- Column between a robot's first two joints. Datum: axis 1 at the floor; x forward, z up.
- Below, z 218: reducer spigot 196 x 10, M8 on a 217 mm circle every 22.5°, none at 90° and 315°.
- Inside: 178 mm gear, z 236 to 256; 90 mm bearing above; 60 mm cable tube in a 75 mm seal, with a 50 mm cable bush over it.
- Upright motor at y 108, z 295: pilot 110, four M8 on 145; 46 mm pinion, z 234 to 258, under a 62 mm seal.
- Shoulder axis x 150, z 475: reducer at y -88, spigot 182 x 46, sixteen M8 on 202. Motor flange at y 20, spigot 150, four M10 on 176.
- Stop dog: x 119, z 229, M8 at y ±10.5, 12 mm dowels ±23; 52 kN.
- Upper arm's stops: 56 kN at 125 mm radius, y -108, on flats 30 mm inside rays 66° and 122° below forward.
- Peaks 2450 and 3060 N m; mist; 300 a year.

Two reducers at right angles, two motors and a gear chamber have to keep their places under shock loads. One ductile-iron sand casting holds them all, and its seats are milled.

A round platform covers the first reducer. The gear chamber under it is 186 mm across, 4 mm clear of the wheel. From the platform a curved belly sweeps up to a drum 236 mm across round the shoulder axis. A pocket in the belly, open to the motor's side, keeps the metal from getting thick, and a web supports the drum from behind.

The shoulder's peak puts 3060 / (16 × 0.101) = 1.9 kN on each M8, which friction under the reducer's flange can hold.

Both of the arm's stops meet one solid lug under the drum, each on its own flank. The dog's face has a rib above it. The outer faces taper away from the middle plane, so the pattern leaves the sand. The gear chamber and the belly's pocket, which is 94 mm deep with straight walls, are cored.

The model, in build123d:

```python
"""Turret."""

import math
from functools import cache
from typing import NamedTuple
from build123d import *

SHOULDER_X, SHOULDER_Z = 150, 475
ARM_LEAN = 15
RANGE_2 = (-160, 98)
OVERRUN = 2
PITCH = {3: 0.5, 4: 0.7, 5: 0.8, 6: 1.0, 8: 1.25, 10: 1.5, 12: 1.75, 16: 1.5, 25: 1.5, 36: 1.5}  # from 16: fine, for plugs and glands
TAP_DRILL = {3: 2.5, 4: 3.3, 5: 4.2, 6: 5.0, 8: 6.8, 10: 8.5, 12: 10.2, 16: 14.5, 25: 23.5, 36: 34.5}
DRILL_POINT = 140
LEAD_IN = 0.8
SLIP = 0.04
O_GROOVE = (2.8, 1.55)
DRAFT = math.tan(math.radians(1.2))
DOWEL, DOWEL_DEEP = (12, 28), (16.5, 12.5)  # ISO 8734, hardened: across, long; and its holes in the iron and in the steel


class Holes(NamedTuple):
    """Like holes in a face, whose normal points out of the metal. kind: "through", "blind", "reamed", "tapped" or "tapped through"."""
    face: Plane
    points: list
    d: float
    depth: float
    kind: str = "through"
    sink: tuple = ()  # a counterbore: diameter, depth

    @property
    def drilled(self):
        """How deep the drill's full diameter goes."""
        return self.depth + {"tapped": 2 * PITCH.get(self.d, 0), "reamed": 1.5}.get(self.kind, 0)


class Bore(NamedTuple):
    """A stepped bore with a lead-in: (diameter, depth from the face), the widest first."""
    face: Plane
    steps: list


class Notch(NamedTuple):
    """A slot that an end mill cuts from the origin of its floor along x. Unless said, a zero mark: a 3 mm blade enters both of a pair in the pose as drawn."""
    floor: Plane
    long: float
    deep: float
    wide: float = 3


class Servo(NamedTuple):
    """A flange-mounted servo motor; stator, brake and encoder end so far behind its face."""
    side: float
    pilot: float
    pilot_high: float
    circle: float
    screw: int
    flange: float
    stator: float
    brake: float
    encoder: float
    cap: float
    shaft: float
    shaft_long: float
    key: float
    end_screw: int

    @property
    def shoulder(self):
        """Across the shaft's shoulder, which is flush with the pilot."""
        return self.shaft + 3


class Cycloidal(NamedTuple):
    """A two-stage cycloidal reducer with through-bolts; z = 0 is its case's seat and +z the way to its output."""
    flange: float
    flange_thick: float
    spigot: float
    spigot_long: float
    carrier: float
    output: float
    case_circle: float
    case_screw: int
    bolt_circle: float
    bolt: int
    bolts: int
    bolt_seat: float
    gear: float
    crank_circle: float
    crank: float


class Crush(NamedTuple):
    """A crush tube with one closed end. Its axis passes the joint's at the lever's distance; from that point it is so far (root) to the face of its block."""
    d: float
    bore: float
    end: float
    lever: float
    root: float
    y: float


def top(z, x=0, y=0):
    return Plane((x, y, z), (1, 0, 0), (0, 0, 1))


def under(z, x=0, y=0):
    return Plane((x, y, z), (1, 0, 0), (0, 0, -1))


def near(y, x=0, z=0):
    return Plane((x, y, z), (1, 0, 0), (0, -1, 0))


def far(y, x=0, z=0):
    return Plane((x, y, z), (1, 0, 0), (0, 1, 0))


def front(x, y=0, z=0):
    return Plane((x, y, z), (0, 1, 0), (1, 0, 0))


def back(x, y=0, z=0):
    return Plane((x, y, z), (0, -1, 0), (-1, 0, 0))


def polar(r, angle, x=0, y=0):
    return (x + r * math.cos(math.radians(angle)), y + r * math.sin(math.radians(angle)))


def radial(plane, r, angle, v=0):
    """The plane turned about its normal, then moved r along its x and v across."""
    return Plane(plane.location * Rot(0, 0, angle) * Pos(r, v, 0))


def circle_of(d, count, start=0.0):
    return [polar(d / 2, start + 360 * k / count) for k in range(count)]


def grid(xs, ys):
    return [(x, y) for x in xs for y in ys]


def grease_port(face, long, d=10):
    """A plug's thread, and the way on from it into a gear chamber."""
    return [Holes(face, [(0, 0)], d, d + 3, "tapped"), Holes(face, [(0, 0)], math.floor(TAP_DRILL[d]), long)]


BIG_MOTOR = Servo(130, 110, 5, 145, 8, 12, 104, 144, 218, 104, 22, 60, 6, 6)  # axes 1 and 2
SHOULDER_GEAR = Cycloidal(221, 14, 182, 46, 160, 26, 202, 8, 124, 10, 20, -32, 40, 76, 24)
CASE_SCREWS = 16
CRUSH = {2: Crush(20, 17, 4, 125, -30, -108), 3: Crush(18, 15.5, 3, 97, 6, -60)}
BUFFER = (18, 2)
BUFFER_REACH = 30
BLOCK_TURN, BLOCK_SPREAD = {2: 6, 3: 8}, {2: 42, 3: 0}  # degrees from the arm's middle to the first tube's lever, and on to the second's
RING_Z = (154, 218)
RING_SPIGOT = (196, 10)
RING_POINTS = [polar(108.5, a) for a in (22.5 * k for k in range(16)) if a not in (90, 315)]  # none at the pinion, or at 315 degrees
TURRET_D = 238
DECK_Z = 300
CHAMBER_D = 186
CHAMBER_Z = 273
BOSS_Z = 307
DRUM_D, DRUM_Y = 236, (-88, 20)
BELLY = [(228, 366), (186, 312), (150, 284), (116, 266), (70, 251), (20, 245)]  # x, z of the sweep from the drum to the platform
BELLY_POCKET = [(108, 305), (148, 303), (178, 326), (200, 356), (108, 356)]  # x, z; open to the motor's side
CHEEK = [(12, -110), (40, -113), (110, -111), (170, -102), (232, -91)]  # x, y of the crescent on the arm's side
CHEEK_BEVEL = (-12, -98)  # where its rear end runs out into the platform
MODULE_1 = 2
TEETH_1 = (21, 87)
MOTOR_1_Y, MOTOR_1_Z = MODULE_1 * sum(TEETH_1) / 2, 295
DOG_X = 119
DOG_Z = 229
DOG_THICK = 17
DOG_HALF = (10, 33)
LUG_Y = CRUSH[2].y - BUFFER[0] / 2
TURRET_SEAT = Bore(under(RING_Z[1]), [(RING_SPIGOT[0], RING_SPIGOT[1] + 1)])
TURRET_HUB = Bore(under(259), [(90 + SLIP / 2, 9.5), (84, 10.5), (75, 23), (50, BOSS_Z - 259)])
RING_HOLES = Holes(under(RING_Z[1]), [(x, -y) for x, y in RING_POINTS], 8, 18, "tapped")
MOTOR_1_SEAT = Bore(top(MOTOR_1_Z, 0, MOTOR_1_Y), [(BIG_MOTOR.pilot, 7), (62, 19), (52, 69)])
MOTOR_1_HOLES = Holes(MOTOR_1_SEAT.face, circle_of(BIG_MOTOR.circle, 4, 45), 8, 15, "tapped")
DOG_HOLES = Holes(front(DOG_X, 0, DOG_Z), grid((-10.5, 10.5), [0]), 8, 15, "tapped")  # on both sides of a ring screw
DOG_DOWEL_HOLES = Holes(DOG_HOLES.face, grid((-23, 23), [0]), DOWEL[0], DOWEL_DEEP[0], "reamed")
SHOULDER_SEAT = Bore(near(DRUM_Y[0], SHOULDER_X, SHOULDER_Z), [(SHOULDER_GEAR.spigot, SHOULDER_GEAR.spigot_long + 2)])
SHOULDER_HOLES = Holes(SHOULDER_SEAT.face, circle_of(SHOULDER_GEAR.case_circle, CASE_SCREWS, 11.25), 8, 18, "tapped")
SHOULDER_BACK = Bore(far(DRUM_Y[1], SHOULDER_X, SHOULDER_Z), [(150, DRUM_Y[1] - DRUM_Y[0] - SHOULDER_SEAT.steps[0][1])])
SHOULDER_BACK_HOLES = Holes(SHOULDER_BACK.face, circle_of(176, 4), 10, 19, "tapped")
SHOULDER_RING_SEAT = Bore(SHOULDER_BACK.face, [(SHOULDER_BACK.steps[0][0] + 2 * O_GROOVE[0], O_GROOVE[1])])
SHOULDER_MARK = Notch(radial(SHOULDER_SEAT.face.offset(-8), DRUM_D / 2 - 3.5, 90 + ARM_LEAN + BLOCK_TURN[2] + BLOCK_SPREAD[2] / 2), 5, 8)  # faces the groove in the buffer block
TURRET_VENT = grease_port(top(DECK_Z - 0.7, -50, -60), 28)
SHOULDER_PORT = grease_port(back(SHOULDER_X - DRUM_D / 2 - 0.5, -20, SHOULDER_Z), 45)


def outline(plane, corners):
    """A polygon on a plane; a corner (u, v, r) is rounded."""
    face = Face(Wire.make_polygon([c[:2] for c in corners]))
    for u, v, r in (c for c in corners if len(c) > 2 and c[2]):
        face = face.fillet_2d(r, [face.vertices().sort_by_distance((u, v, 0))[0]])
    return plane * face


def oblong(plane, u0, u1, v0, v1, r=0):
    return outline(plane, [(u0, v0, r), (u1, v0, r), (u1, v1, r), (u0, v1, r)])


def disc(plane, d, u=0, v=0):
    return plane * Face(Wire.make_circle(d / 2, top(0, u, v)))


def egg(plane, u0, r0, u1, r1):
    """Two circles on the plane's x axis and their common tangents."""
    a = math.degrees(math.acos((r0 - r1) / (u1 - u0)))
    p, q, s, t = polar(r0, a, u0), polar(r0, -a, u0), polar(r1, -a, u1), polar(r1, a, u1)
    return plane * Face(Wire([Edge.make_three_point_arc(p, (u0 - r0, 0), q), Edge.make_line(q, s), Edge.make_three_point_arc(s, (u1 + r1, 0), t), Edge.make_line(t, p)]))


def prism(face, plane, length):
    return Solid.extrude(face, plane.z_dir * length)


def blend(*faces, ruled=True):
    return Solid.make_loft([f.outer_wire() for f in faces], ruled)


def spun(corners, plane=Plane.XY):
    """A profile of (radius, z) turned about the plane's normal."""
    return plane * Solid.revolve(outline(Plane.XZ, corners), 360, Axis.Z)


def stud(plane, d, high, u=0, v=0):
    """A round boss with draft, d across at its top, which lies in the plane."""
    return spun([(0, 0), (d / 2, 0), (d / 2 + 2 * DRAFT * high, -high), (0, -high)], Plane(plane.from_local_coords((u, v, 0)), plane.x_dir, plane.z_dir))


def remove(*tools):
    add(list(tools), mode=Mode.SUBTRACT)


def ease(body, radius, *places):
    """Fillets the edges whose middles lie nearest these places."""
    edges = body.edges()
    fillet([min(edges, key=lambda e: (e @ 0.5 - Vector(p)).length) for p in places], radius)


def point_of(d):
    return d / 2 / math.tan(math.radians(DRILL_POINT / 2))


def drill(*patterns):
    for h in patterns:
        core = TAP_DRILL[h.d] if h.kind == "tapped" else round(h.d - 0.2, 1) if h.kind == "reamed" else h.d
        side = [(h.sink[0] / 2, 0), (h.sink[0] / 2, -h.sink[1]), (h.d / 2, -h.sink[1])] if h.sink else [(h.d / 2, 0)]
        if "through" in h.kind:
            end = [(h.d / 2, -h.depth - 0.5), (0, -h.depth - 0.5)]
        else:
            end = [(h.d / 2, -h.depth), (core / 2, -h.depth)] * (core < h.d) + [(core / 2, -h.drilled), (0, -h.drilled - point_of(core))]
        tool = spun([(0, 0), *side, *end])
        remove(*[tool.moved(h.face.location * Pos(*p)) for p in h.points])


def bore(*bores):
    for b in bores:
        r = b.steps[0][0] / 2
        wall, z = [(0, 0), (r + LEAD_IN, 0)], -LEAD_IN
        for d, depth in b.steps:
            wall, z = wall + [(d / 2, z), (d / 2, -depth)], -depth
        remove(spun(wall + [(0, z)], b.face))


def cut_notch(*notches):
    remove(*[prism(egg(n.floor, 0, n.wide / 2, n.long, n.wide / 2), n.floor, n.deep + 1) for n in notches])


def lug_flank(angle, way, radii, centre=(0, 0)):
    """Corners on the flat that a buffer meets, when its block stands at this angle and turns that way."""
    return [polar(way * BUFFER_REACH, angle + 90, *polar(r, angle, *centre)) for r in radii]


def deck_at(y):
    """The deck falls to both sides of the parting."""
    return DECK_Z - DRAFT * abs(y)


def turret_sweep(y):
    """The side outline at y: the drum, and the belly that sweeps from it to the platform."""
    g = DRAFT * abs(y)
    rim = lambda a: polar(DRUM_D / 2 - g, a, SHOULDER_X, SHOULDER_Z)
    belly = [rim(-18)] + [(x - g * k, z + g * math.sqrt(1 - k * k)) for (x, z), k in zip(BELLY, (0.85, 0.7, 0.55, 0.4, 0.2, 0.05))]
    rest = [belly[-1], (CHEEK_BEVEL[0] + g, deck_at(y) - 0.3), (94 + g, deck_at(y) - 0.3), rim(244 + g / 2)]
    edges = [Edge.make_three_point_arc(rest[-1], rim(110), rim(-18)), Edge.make_spline([Vector(*p) for p in belly], [Vector(*polar(1, -108)), Vector(-1, -0.05)])]
    return near(y) * Face(Wire(edges + [Edge.make_line(p, q) for p, q in zip(rest, rest[1:])]))


def turret_step(y):
    """What the upper arm swings over."""
    g = DECK_Z - deck_at(y)
    horn = [Vector(x + g * k, z - g) for x, z, k in ((125, DECK_Z - 0.6, 0), (178, 318, 0.5), (224, 374, 1))]
    rest = [horn[-1], (290, horn[-1].Y), (290, 610), (0, 610), (0, horn[0].Y), horn[0]]
    return near(y) * Face(Wire([Edge.make_spline(horn, [Vector(1, 0), Vector(0.55, 0.83)])] + [Edge.make_line(p, q) for p, q in zip(rest, rest[1:])]))


def turret_platform():
    # With the seat of motor 1
    r, half = TURRET_D / 2, BIG_MOTOR.side / 2 + 2
    with BuildPart() as platform:
        with BuildSketch(Plane.XZ):
            with BuildLine():
                Polyline((r - 14, DECK_Z + 1), (0, DECK_Z + 1), (0, RING_Z[1]), (r, RING_Z[1]), (r, 243))
                TangentArc((r, 243), (r - 14, DECK_Z + 1), tangent=(0, 1))
            make_face()
        revolve(axis=Axis.Z)
        seat = lambda y, g: oblong(near(y), -half - g, half + g, 275 - g, DECK_Z + 1)
        add(blend(seat(30, 3.2), seat(MOTOR_1_Y + half - 10, 0.2), oblong(near(MOTOR_1_Y + half), 10 - half, half - 10, 275, DECK_Z + 1)))
        add(blend(*[oblong(near(y), -r - 5, r + 5, RING_Z[1] - 5, deck_at(y)) for y in (-r - 5, 0, 190)]), mode=Mode.INTERSECT)
    return platform.part


@cache
def turret_outside():
    side, platform = DRUM_Y[0], turret_platform()
    with BuildPart() as body:
        add(blend(*[turret_sweep(y) for y in (-120, 0, DRUM_Y[1])]))
        remove(blend(turret_step(side), turret_step(side - 40)))
        with BuildSketch(top(230)):  # the crescent's face
            with BuildLine():
                cheek = Spline(*CHEEK)
                Polyline(cheek @ 1, (280, CHEEK[-1][1]), (280, -130), (CHEEK_BEVEL[0], -130), CHEEK_BEVEL, cheek @ 0)
            make_face()
        extrude(amount=160, mode=Mode.SUBTRACT)
        add(platform)
        web = lambda y, g: outline(near(y), [(-104 + g, DECK_Z - 6), (70 - g, DECK_Z - 6), (70 - g, 440), (40 + g, 496 - g)])
        arch = blend(*[disc(near(y), 132 + 2 * DRAFT * abs(y), 18, 325) for y in (-9, 0, DRUM_Y[1] + 1)])
        add(blend(*[web(y, 1.3 * DRAFT * abs(y)) for y in (-8, 0, DRUM_Y[1])]) - arch)  # the rear web, with an arch for the harness
        # The buffers of axis 2 meet the two flanks of the lug under the drum
        axis, ahead, behind = (SHOULDER_X, SHOULDER_Z), 90 + RANGE_2[0] - OVERRUN + BLOCK_TURN[2], 90 + RANGE_2[1] + OVERRUN + BLOCK_TURN[2] + BLOCK_SPREAD[2]
        lug = lambda y, g: outline(near(y), [(102 - g, 326 - g), *lug_flank(ahead + g / 2, -1, (149.5 + g, 100), axis), *lug_flank(behind - g / 2, 1, (100, 138.5), axis)])
        add(blend(lug(side + 2, 0.7), lug(LUG_Y, 0)) - blend(*[disc(near(y), SHOULDER_GEAR.flange + d, *axis) for y, d in ((side + 3, 6), (LUG_Y - 1, 7.4))]))
        add(stud(top(BOSS_Z + 1), 74, BOSS_Z - DECK_Z + 5) & blend(*[oblong(near(y), -40, 40, 290, deck_at(y) + BOSS_Z - DECK_Z) for y in (-40, 0, 40)]))
        extrude(egg(Plane((0, 0, RING_Z[1]), (0, 1, 0), (0, 0, 1)), 60, 46, MOTOR_1_Y, 38), 60, dir=(0, 0, 1))  # the pinion's housing
        extrude(outline(top(RING_Z[1]), [(103, -38), (DOG_X + 1.6, -DOG_HALF[1]), (DOG_X + 2.3, 0), (DOG_X + 1.6, DOG_HALF[1]), (103, 38)]), 60, dir=(0, 0, 1))  # the dog's pad, and the rib over it
        extrude(outline(top(DOG_Z + 12), [(110, -15), (DOG_X + DOG_THICK + 2, -11, 3), (DOG_X + DOG_THICK + 2, 11, 3), (110, 15)]), 46, dir=(0, 0, 1))
        ease(body, 3, (84, -83, 257), (0, 37, 299), (0, -37, 299), (0, 146, 274), (142, -88, 326), (40, -8, 433), (176, -88, 344), (29, -112, 271), (113, 34, 261),
             (54, 102, 273), (-54, 102, 273), (-38, 112, 258), (38, 112, 258), (69, 88, 286), (-69, 88, 286), (-38, 113, 231), (38, 113, 231), (109, 20, 289))
    return body.part


@cache
def turret_room():
    # The gear chamber
    r = CHAMBER_D / 2
    return spun([(0, RING_Z[1]), (r, RING_Z[1]), (r, CHAMBER_Z, 6), (58, CHAMBER_Z, 3), (54, 259), (0, 259)])


def turret_pocket(y=DRUM_Y[1]):
    return blend(*[outline(near(v), [(x, z, 7) for x, z in BELLY_POCKET]) for v in (DRUM_Y[0] + 14, y)])


MOTOR_1_PAD, DOG_PAD_Z = (-80, 80, 38, 190), DOG_Z + 11.6

with BuildPart() as turret:
    add(turret_outside())
    remove(turret_room(), turret_pocket())
    remove(prism(oblong(front(DOG_X), -40, 40, RING_Z[1], DOG_PAD_Z), front(0), 5))
    remove(prism(oblong(top(MOTOR_1_Z), *MOTOR_1_PAD, 11), top(0), 6))
    bore(TURRET_SEAT, TURRET_HUB, MOTOR_1_SEAT, SHOULDER_SEAT, SHOULDER_BACK, SHOULDER_RING_SEAT)
    drill(RING_HOLES, MOTOR_1_HOLES, DOG_HOLES, DOG_DOWEL_HOLES, SHOULDER_HOLES, SHOULDER_BACK_HOLES, *TURRET_VENT, *SHOULDER_PORT)
    cut_notch(SHOULDER_MARK)

result = turret.part
```
